A barrel of moisture-curing silicone is emptied by a piston through a removable closure. The crew takes the closure off by hand tool to fill and clean the barrel.

Distances run outward from the neck's inner face, where the piston stops:
- Neck, of acetal: plain bore 72 mm to 5.5 mm, widening to 73.8 at 8; 76.6 mm relief from 8 to 11.5; M76x2 thread from 11.5 to 23.5, where the neck ends, 84 mm across.
- The closure must pass an 88 mm hole in the hull from outside.
- It carries a G3/8 nipple on its axis, with 11 mm of thread and a 23 mm sealing collar.
- No paste may stay behind when the piston arrives, or reach the thread.
- Pressure 3 bar, and 6.8 bar if the hose plugs.
- Up to 55 °C; 80 a year.

Paste will cure on this part sooner or later, so I turn it from acetal, from which silicone peels off. Its face ends flush with the neck's inner face, but the part doesn't quite meet the need that no paste stay behind: some is left in the outlet, where the nipple ends 1 mm short of the face, and in the 0.1 mm gap round the nose, as far as the O-ring. The nipple seals at its collar, so paste gets into its thread too, and the crew must unscrew and clean it along with the cap. Before each filling they must also pack that thread, the O-ring's groove and the gap with silicone grease, which leaves the paste no room there.

A 71.8 mm nose enters the 72 mm bore. It carries an O-ring of 2 mm cord in a groove with a 68.8 mm root: the gap of 1.6 mm squeezes the ring by a fifth and keeps paste off the thread. The M76x2 thread engages over 8.5 mm. An 84 mm flange, 4 mm thick, stops on the neck's end and still passes the hole.

The floor is 12 mm thick, for the nipple's thread. At 6.8 bar the load is 0.68 x 4,072 = 2.8 kN, and the floor bends at only about 5 MPa, before the rise at its hole. Behind it the cap is hollowed to 60 mm, which gives room for the nipple's collar and for two blind 6.2 mm holes, 45 mm apart, for a pin spanner. They lie 15.5 mm down in the hollow, where a flat pin spanner can't reach, so the crew needs a tubular one, at most 58 mm across, with the two pins in its end.

CAD program (build123d, mm):

```python
"""Outlet cap. Unscrews from outside the hull for filling and cleaning. Its flat face lies flush with the neck's, so the piston leaves paste only in the outlet and in the gap round the nose; the floor takes a G3/8 nipple.
z runs inward along the axis: the neck's inner face is at z = 14, its outer end at z = -9.53."""

import math
from build123d import *

PLATE_10 = 9.53
LEAD_IN = 0.5
G38 = 16.662
NECK_FLANGE = 4
NECK_SPIGOT = 10
NECK_D = 84
CAP_THREAD, CAP_PITCH, CAP_THREAD_END, CAP_RELIEF, MOUTH_D = 76, 2, 2.5, 3.5, 72  # M76x2, and the plain bore behind it
CAP_FLANGE, CAP_HOLLOW, CAP_FLOOR, CAP_SPANNER = 4, 60, 12, (6.2, 45)  # holes for a pin spanner: size and distance
CAP_RING_ROOT = 68.8
CAP_RING_GROOVE = 2.7
CAP_RING_Z = 11.2
NECK_L = NECK_FLANGE + NECK_SPIGOT
X, Y, Z = Vector(1, 0, 0), Vector(0, 1, 0), Vector(0, 0, 1)
CUT = Mode.SUBTRACT


def rounded(points, close=True):
    """A wire through points (x, y) or (x, y, corner radius)."""
    ends, edges = [], []
    for k, (x, y, *r) in enumerate(points):
        p = Vector(x, y)
        if r and r[0]:
            a, b = ((Vector(*points[i % len(points)][:2]) - p).normalized() for i in (k - 1, k + 1))
            half = math.radians(a.get_angle(b)) / 2
            ends.append((p + a * (r[0] / math.tan(half)), p + (a + b).normalized() * (r[0] / math.sin(half) - r[0]), p + b * (r[0] / math.tan(half))))
        else:
            ends.append((p, None, p))
    for k, (a, mid, b) in enumerate(ends):
        if mid is not None:
            edges.append(Edge.make_three_point_arc(a, mid, b))
        if (close or k + 1 < len(ends)) and (ends[(k + 1) % len(ends)][0] - b).length > 1e-6:
            edges.append(Edge.make_line(b, ends[(k + 1) % len(ends)][0]))
    return Wire(edges)


def oblong(xs, ys, r=0):
    return [(xs[0], ys[0], r), (xs[1], ys[0], r), (xs[1], ys[1], r), (xs[0], ys[1], r)]


def about(middle, size):
    return middle - size / 2, middle + size / 2


def circle_of(d, count, start=0, centre=(0, 0)):
    return [(centre[0] + d / 2 * math.cos(a), centre[1] + d / 2 * math.sin(a)) for a in (math.radians(start + 360 * k / count) for k in range(count))]


def on(axis, level, points):
    """Points of a plane square to an axis: (y, z) on X, (x, z) on Y, (x, y) on Z."""
    return [Vector(level, a, b) if axis == X else Vector(a, level, b) if axis == Y else Vector(a, b, level) for a, b in points]


def turned(profile, mode=Mode.ADD):
    """A revolve about Z of points (radius, z)."""
    revolve(Plane.XZ * Face(rounded(profile)), Axis.Z, mode=mode)


def rounds(points, way, profile, mode):
    """A round feature (radius, depth) that starts at each point and runs along way."""
    tool = Solid.revolve(Plane.XZ * Face(rounded([(0, profile[0][1]), *profile, *[(0, profile[-1][1])] * bool(profile[-1][0])])), 360, Axis.Z)
    add([Plane(p, z_dir=way) * tool for p in points], mode=mode)


nose, back, floor, root = MOUTH_D / 2 - 0.1, -PLATE_10 - CAP_FLANGE, NECK_L - CAP_FLOOR, CAP_THREAD / 2 - 0.75 * CAP_PITCH
with BuildPart() as cap:
    turned([(G38 / 2, floor), (CAP_HOLLOW / 2, floor), (CAP_HOLLOW / 2, back), (NECK_D / 2, back), (NECK_D / 2, -PLATE_10), (root, -PLATE_10), (root, CAP_RELIEF - PLATE_10), (CAP_THREAD / 2, CAP_RELIEF - PLATE_10),
            (CAP_THREAD / 2, CAP_THREAD_END), (nose, CAP_THREAD_END + CAP_PITCH), (nose, NECK_L - LEAD_IN), (nose - LEAD_IN, NECK_L), (G38 / 2, NECK_L)])
    turned(oblong((CAP_RING_ROOT / 2, CAP_THREAD), about(CAP_RING_Z, CAP_RING_GROOVE)), CUT)
    rounds(on(Z, floor, circle_of(CAP_SPANNER[1], 2)), Z, [(CAP_SPANNER[0] / 2, 0), (CAP_SPANNER[0] / 2, 6), (0, 7.8)], CUT)

result = cap.part
```
